In a driverless tow tractor, an upright wall on each side of the steered drive unit carries part of the wheel's load into the frame; 300 are needed a year. Measured in x from the nose and z from the ground, it stands on a 12 mm floor plate with its top at z 45 and slots 40.2 × 12.2 at x 190, 410 and 480, offset 2 mm sideways by turns, meets a cross wall at x 514, holds a block 90 long, 36 wide and 20 high at x 205 with its top at z 439, flush with the wall's outer face and bolted 21 mm inside that face, takes the 20 × 8 tongue of a scanner lug at x 107, z 179, and backs a plastic nose through (49, 300), (40, 260), (31, 180) and (31, 120). The block pulls upward with up to 3,200 N, when the wheel brakes crosswise over a floor joint; sensor plugs pass at (105, 295) and (85, 148), three M4 cable clips fix at (200, 93), (420, 93) and (477, 250), and a hand must reach the brake lever behind (335, 242). A safety scanner at x 100, between the two walls, must see out to both sides at z 75 to 108.

Everything this wall meets lies in one plane, so it is a flat laser-cut plate of S235, welded in place. Three tenons, 40 long and 10 deep, drop into the floor's slots; as these are offset by turns, each tenon bears on one side, which sets the wall's position without a jig. A notch 90.2 mm long takes the block down to z 419. The wall's top stops at z 437, 2 mm under the block's top, so whatever bolts to the block touches nothing else.

Strength doesn't set the 8 mm thickness: 3,200 N through the 98 mm left ahead of the hand hole at its narrowest is about 4 MPa. The block's bolts pull 17 mm inside the wall's middle, and that bending, up to 54 N·m, adds up to 52 MPa; the sum of 56 MPa is a quarter of the steel's yield of 235 MPa. The thickness gives the M4 clip screws 8 mm of thread. So low a stress leaves room for a hand hole of 220 × 260 mm with 50 mm corners. Two 36 mm holes pass the sensor plugs. The front edge reaches forward only above z 120, clear of the scanner's view, and there follows the nose that it backs.

CAD program (FreeCAD, mm):

```python
"""Bridge cheek, drawn lying flat: x runs from the nose, y is the height above the ground, and z is the thickness."""

import math
import FreeCAD as App
import Part
from FreeCAD import Vector

STEER_X = 325  # steering axis
SLOT_Z = (75, 108)  # scanner slot
DOOR_X = (520, 900)
FLOOR_Z, FLOOR_T = 33, 12
FLOOR_TOP = FLOOR_Z + FLOOR_T
TENON, PLAY = (40, 10), 0.2  # length, depth in the floor; plug-welded from below
CHEEK_TENONS = (190, 410, 480)
BULKHEAD_T = 6
CHEEK_T = 8
CHEEK_X = 150
BRIDGE_Z = 439
FRAME_TOP = BRIDGE_Z - 2  # the bridge touches its three pads only, so that the welded frame can't warp it
BRIDGE_PAD = (90, 36, 20)
BRIDGE_PAD_X = 205
LUG_TENON = 20
CHEEK_NOSE = [(49, 300), (40, 260), (31, 180), (31, 120)]  # backs the nose band and the skirt's wing
SCANNER_WAY, SONAR_WAY, WAY_D = (105, 295), (85, 148), 36  # for the leads
CLIP_REACH = {4: 10, 10: 13}
LOOM_X = 490
LOOM_Z = 80
LOOM_CLIPS = [((200, LOOM_Z), 90), ((420, LOOM_Z), 90), ((LOOM_X, 250), 180)]  # on the bridge's cheek: place, way to the screw
SCANNER_BODY = (102, 130, 87)
SCANNER_WINDOW = 57
SCANNER_TOP = sum(SLOT_Z) / 2 + SCANNER_WINDOW / 2 + SCANNER_BODY[2]  # the scan plane lies in the middle of the slot
SHELF_LUG_X = 107
SHELF_LUG_Z = SCANNER_TOP - 32


def polar(radius, angle):
    return radius * math.cos(math.radians(angle)), radius * math.sin(math.radians(angle))


def clip_screws(clips, d):
    return [(x + polar(CLIP_REACH[d], way)[0], y + polar(CLIP_REACH[d], way)[1]) for (x, y), way in clips]


def block(length, width, x, y):
    """As thick as the cheek, centred on x and y."""
    return Part.makeBox(length, width, CHEEK_T, Vector(x - length / 2, y - width / 2, 0))


def tenons(positions, edge):
    """Under a plate whose lower edge lies at that height."""
    return [block(*TENON, x, edge - TENON[1] / 2) for x in positions]


def lug_mortise(x, y):
    return block(LUG_TENON + PLAY, CHEEK_T + PLAY, x, y)


def pad_notch(x, y):
    return block(BRIDGE_PAD[0] + PLAY, 2 * BRIDGE_PAD[2], x, y)


back = DOOR_X[0] - BULKHEAD_T
outline = [(CHEEK_X, FLOOR_TOP), (back, FLOOR_TOP), (back, FRAME_TOP), (CHEEK_X, FRAME_TOP), *CHEEK_NOSE, (CHEEK_X, CHEEK_NOSE[-1][1])]
wire = Part.makePolygon([Vector(x, y, 0) for x, y in outline + outline[:1]])
cheek = Part.Face(wire).extrude(Vector(0, 0, CHEEK_T))
cheek = cheek.multiFuse(tenons(CHEEK_TENONS, FLOOR_TOP)).removeSplitter()

# hand hole for the brake's release lever and the grease plug
hand_hole = block(220, 260, STEER_X + 10, (FLOOR_TOP + BRIDGE_Z) / 2)
hand_hole = hand_hole.makeFillet(50, [e for e in hand_hole.Edges if e.BoundBox.ZLength > CHEEK_T / 2])

cuts = [
    pad_notch(BRIDGE_PAD_X, BRIDGE_Z),
    lug_mortise(SHELF_LUG_X, SHELF_LUG_Z + CHEEK_T / 2),
    hand_hole,
]
for points, d in (((SCANNER_WAY, SONAR_WAY), WAY_D), (clip_screws(LOOM_CLIPS, 10), 4)):
    for x, y in points:
        cuts.append(Part.makeCylinder(d / 2, CHEEK_T, Vector(x, y, 0)))

result = cheek.cut(cuts)
Part.show(result)
```
